Behind the optics of a sliding lid, this panel shuts out light and takes the push of the drive. x runs to the right and y back from the sample centre, z up from the bench. The lid's hood is open at y = 127.5; its roof is at z = 288 inside and 2 mm thick; its sides are 226 mm apart inside and have screw holes at y = 115, z = 215 and 270. The deck, at z = 175, ends at y = 114. With the lid open, the panel stands over the supports of the lid's two rails, which begin at x = ±110 and rise to z = 175.5. A lead screw runs along y at x = 0, z = 170; its nut has a 10.2 mm barrel, a 22 mm flange and four M3 holes on a 16 mm circle, and pushes with up to 52 N. A sensor at x = 8, y = 137, its top at z = 150.5, must see bright metal within 7 mm above it when the lid is shut. The lid's cover takes M4 screws from behind at x = ±70, z = 318, and a cable leaves through a 30 mm grommet at x = 40, z = 308. Behind the panel the cable is held by a clip with an M4 screw at x = 51, z = 265, and runs on in a drag chain, whose end has two M3 screws at x = 28.5 and 51.5, z = 203.5. 1,500 a year.

One 2 mm steel sheet, laser-cut and bent, can shade the optics, hold the nut and show the sensor its mark.

Two flanges turn forward inside the hood and carry pressed-in M4 nuts for the side screws. The drive's push thus goes straight into the hood's sides. The panel stands just behind the hood and reaches down to z = 165, 10 mm below the deck's top and behind its end, so light from behind has no level way in below it. Its upper part, 170 mm wide, rises to z = 326 for the cover's two nuts and the cable's grommet. The flanges reach from z = 200 to z = 284, 4 mm below the hood's roof. A panel that ended with them beside its upper part would leave a slot 28 mm long in each top corner, where light from behind gets in, and one only 216 mm wide below them would leave 5 mm open at each side. So above the flanges, up to z = 290, and below them, down to z = 177, the sheet is 230 mm wide, as wide as the hood outside. Laser-cut slits 0.3 mm wide and 7 mm long part it from the flanges. It clears the rail supports by 1.5 mm, and below z = 177 only the gap round the lid's slides stays open.

Under the nut a tongue 32 mm wide goes on down and turns back at z = 153. This flag passes 2.5 mm over the sensor, well within its range. The panel is painted black against stray light, but the flag is masked and stays bright.

The part in OpenSCAD (millimetres):

```openscad
// Lid back.

$fn = 96;

DECK_Z = 175;
SHEET = 2;
M3_CLINCH = 4.2;  // holes for self-clinching nuts and standoffs
M4_CLINCH = 5.4;
PLATE_Z = 143.5;
PLATE_TOP = PLATE_Z + SHEET;
FOOT_Z = 192;
DRIVE_Z = 170;
CHAIN_R = 28;
CHAIN_X = 40;
CHAIN_Z = 158.5;
FRAME_HALF = 115;
FRAME_TOP = 290;
LID_BACK = 130;
BACK_SCREW = [115, 270];
SIDE_SCREW = [115, 215];
COVER_SCREWS = [[-70, 318], [70, 318]];
LOOM_AT = [CHAIN_X, 308];
LID_MOTOR = [42.3, 32, 31, 3, 8, 258, 8, 22, 3.5, 10.2, 15, 16, 4, 4.5];  // 0.1 N m stalls it at 52 N; when its encoder lags, the lid stops and backs off
LID_CLIP = [CHAIN_X + 11, 265];

function grid(dx, dy, nx = 2, ny = 2, at = [0, 0]) =
    [for (i = [0 : nx - 1], j = [0 : ny - 1])
        at + [(i - (nx - 1) / 2) * dx, (j - (ny - 1) / 2) * dy]];

CHAIN_HEAD = grid(23, 0, 2, 1, [CHAIN_X, CHAIN_Z + 2 * CHAIN_R - 11]);
SENSOR_H = 5;
FLAG_GAP = 2.5;
FLAG_W = 12;
TONGUE_W = 32;

h = FRAME_HALF - SHEET;
low = FOOT_Z + 8;
high = FRAME_TOP - 6;
flag = PLATE_TOP + SENSOR_H + FLAG_GAP;
slit = 0.3;  // parts the flanges from the wider sheet
eps = 1;

// Stands an XY profile up at y, with its thickness towards -y.
module front_plane(y) {
    translate([0, y, 0]) rotate([90, 0, 0]) children();
}

// Stands a YZ profile up at x, with its thickness towards +x.
module side_plane(x) {
    translate([x, 0, 0]) rotate([90, 0, 90]) children();
}

// Rectangle from the origin, rounded at the origin only.
module rounded_corner(a, b, r) {
    hull() {
        translate([r, r]) circle(r);
        translate([r, 0]) square([a - r, b]);
        translate([0, r]) square([a, b - r]);
    }
}

// Section of a sheet bent at the origin, with legs a along x and b along y.
module bend(a, b, t = SHEET) {
    difference() {
        rounded_corner(a, b, 2 * t);
        translate([t, t]) rounded_corner(a, b, t);
    }
}

// Round holes both ways from a plane. Tapped holes have the thread's major diameter.
module holes(d, places, depth = SHEET + 1) {
    for (p = places)
        translate(p) cylinder(d = d, h = 2 * depth, center = true);
}

function nut_holes(motor, at) =
    let (all = concat(grid(motor[11], 0, 2, 1, at), grid(0, motor[11], 1, 2, at)))
    [for (i = [0 : motor[12] - 1]) all[i]];

module nut_seat(motor, at, play = 0.4) {
    holes(motor[9] + 0.3, [at]);
    holes(motor[3] + play, nut_holes(motor, at));
}

difference() {
    union() {
        translate([0, 0, low])
            linear_extrude(high - low)
                for (m = [0, 1])
                    mirror([m, 0])
                        translate([-h, LID_BACK])
                            mirror([0, 1])
                                bend(h + eps, 24);

        front_plane(LID_BACK)
            linear_extrude(SHEET) {
                translate([0, high])
                    offset(r = 5)
                        square([170 - 2 * 5, 2 * (COVER_SCREWS[0][1] + 8 - high) - 2 * 5], center = true);
                translate([-(h - 5), DECK_Z - 10])
                    square([2 * h - 10, FRAME_TOP - DECK_Z + 10]);
                // as wide as the hood above and below the flanges; clears the rail supports by 1.5
                for (z = [[DECK_Z + 2, low - slit], [high + slit, FRAME_TOP]])
                    translate([-FRAME_HALF, z[0]])
                        square([2 * FRAME_HALF, z[1] - z[0]]);
            }

        // tongue for the drive nut; its tip is the home sensor's flag
        side_plane(0)
            linear_extrude(TONGUE_W, center = true)
                translate([LID_BACK - SHEET, flag])
                    bend(FLAG_W + SHEET, low - flag);
    }

    front_plane(LID_BACK) {
        nut_seat(LID_MOTOR, [0, DRIVE_Z]);
        holes(M4_CLINCH, concat(COVER_SCREWS, [LID_CLIP]));
        holes(M3_CLINCH, CHAIN_HEAD);
        holes(30, [LOOM_AT]);
    }

    for (x = [-h, h])
        side_plane(x) holes(M4_CLINCH, [BACK_SCREW, SIDE_SCREW]);
}
```
